A servo motor's resolver needs a carrier that centres it on the shaft above an electromagnetic brake, whose stray field must be kept out of it. Heights are from the tops of three housing posts, which have M4 threads on a 103 mm circle at 0, 105 and 255 degrees and lie inside a 110 mm centring bore. The brake, 94 mm across, rises to 2.8 mm, with three M5 screw heads, 8.5 mm wide and 5 mm high, on an 84 mm circle at 0, 120 and 240 degrees. The resolver's flange, 55.98 mm across and 4 mm thick, must rest at 5.8 mm, turn for adjustment and then be held by three 10.6 mm long clamps with M3 screws on a 64 mm circle, at 60, 180 and 300 degrees; its 33.2 mm rotor must pass through. We build 6,000 a year.

Steel would lead the brake's field into the resolver, so the mount is aluminium 6061-T6. Centring matters most: the 109.98 mm register and the 56 mm resolver seat are turned in one holding, each with 0.02 mm of play to its neighbour.

The shape is a shallow cap. Its skirt, 95 mm inside, stands on the posts round the brake, and a 2.5 mm plate spans the brake with 0.5 mm to spare. Three 9.5 mm holes let the M5 heads through, and a 35 mm bore lets the mount lift off over the rotor.

A ring of 72 mm round the seat is as high as the resolver's flange. Its top is cut back 0.5 mm inside a narrow rim, so each clamp rests on the rim at one end and on the flange at the other, and the screw between them presses the flange down. The M3 threads run through ring and plate, 6 mm in all. The screw holes are drilled in a jig.

CAD program (CadQuery, mm):

```python
"""Resolver mount. A cap over the brake, which lifts off over the resolver's rotor; aluminium, so that the brake's stray field stays out of the resolver.

Z = 0 is the plate's underside, 3.3 mm above the tops of the posts. Sizes that end in _X are stations along the motor's axis, where the posts end at 151."""

import math
import cadquery as cq

CLOSE = 0.02
LEAD_IN = 0.5
BRAKE_X = 122
POST_PCD = 103
POST_ANGLES = (0, 105, 255)
POST_X = 151
BRAKE_D = 94
BRAKE_PCD = 84
AIR_GAP = 0.2
COUNTER_T = 2.8
ARMATURE_T = 4.8
DISC_T = 5
BODY_L = 19
BRAKE_ANGLES = (0, 120, 240)
RESOLVER_FLANGE = (56, 4)
MOUNT_D, MOUNT_T, MOUNT_GAP, MOUNT_RING_D, MOUNT_BORE, MOUNT_HOLE, HEAD_HOLE = 110, 2.5, 0.5, 72, 35, 4.5, 9.5
CLAMP_PCD = 64
CLAMP_ANGLES = (60, 180, 300)
HEEL_D, HEEL_H = 69, 0.5
DISC_X = BRAKE_X + COUNTER_T
ARMATURE_X = DISC_X + DISC_T
BODY_X = ARMATURE_X + ARMATURE_T + AIR_GAP
BODY_END_X = BODY_X + BODY_L
MOUNT_X = BODY_END_X + MOUNT_GAP
RESOLVER_X = MOUNT_X + MOUNT_T


def polar(radius, angle):
    return radius * math.cos(math.radians(angle)), radius * math.sin(math.radians(angle))


BRAKE_SCREWS = [polar(BRAKE_PCD / 2, a) for a in BRAKE_ANGLES]
POSTS = [polar(POST_PCD / 2, a) for a in POST_ANGLES]
CLAMP_SCREWS = [polar(CLAMP_PCD / 2, a) for a in CLAMP_ANGLES]


def half_section(points):
    """A half section of (diameter, z) points, to be revolved about Z."""
    return cq.Workplane("XZ").polyline([(d / 2, z) for d, z in points]).close()


def circles(places, d, z=0.0):
    return cq.Workplane("XY", origin=(0, 0, z)).pushPoints(places).circle(d / 2)


def mount_outer_profile():
    top, foot, register = MOUNT_T + RESOLVER_FLANGE[1], POST_X - MOUNT_X, MOUNT_D - CLOSE
    return [(register - 2 * LEAD_IN, foot), (register, foot + LEAD_IN), (register, MOUNT_T), (MOUNT_RING_D, MOUNT_T), (MOUNT_RING_D, top)]


def mount_seat_profile():
    """The ring is relieved inside its rim, so that each clamp rests on the rim and presses on the resolver's flange."""
    top, seat = MOUNT_T + RESOLVER_FLANGE[1], RESOLVER_FLANGE[0]
    relief = top - HEEL_H
    return [(HEEL_D + 2 * HEEL_H, top), (HEEL_D, relief), (seat + 2 * LEAD_IN, relief), (seat, relief - LEAD_IN), (seat, MOUNT_T), (MOUNT_BORE, MOUNT_T)]


def mount_skirt_profile():
    return [(MOUNT_BORE, 0), (BRAKE_D + 2 * MOUNT_GAP, 0), (BRAKE_D + 2 * MOUNT_GAP, POST_X - MOUNT_X)]


mount = (
    half_section(mount_outer_profile() + mount_seat_profile() + mount_skirt_profile())
    .revolve(360, (0, 0, 0), (0, 1, 0))
    .cut(circles(POSTS, MOUNT_HOLE, MOUNT_T).extrude(POST_X - RESOLVER_X))
    .cut(circles(BRAKE_SCREWS, HEAD_HOLE).extrude(MOUNT_T))
    .cut(circles(CLAMP_SCREWS, 3).extrude(MOUNT_T + RESOLVER_FLANGE[1]))
)

result = mount
```
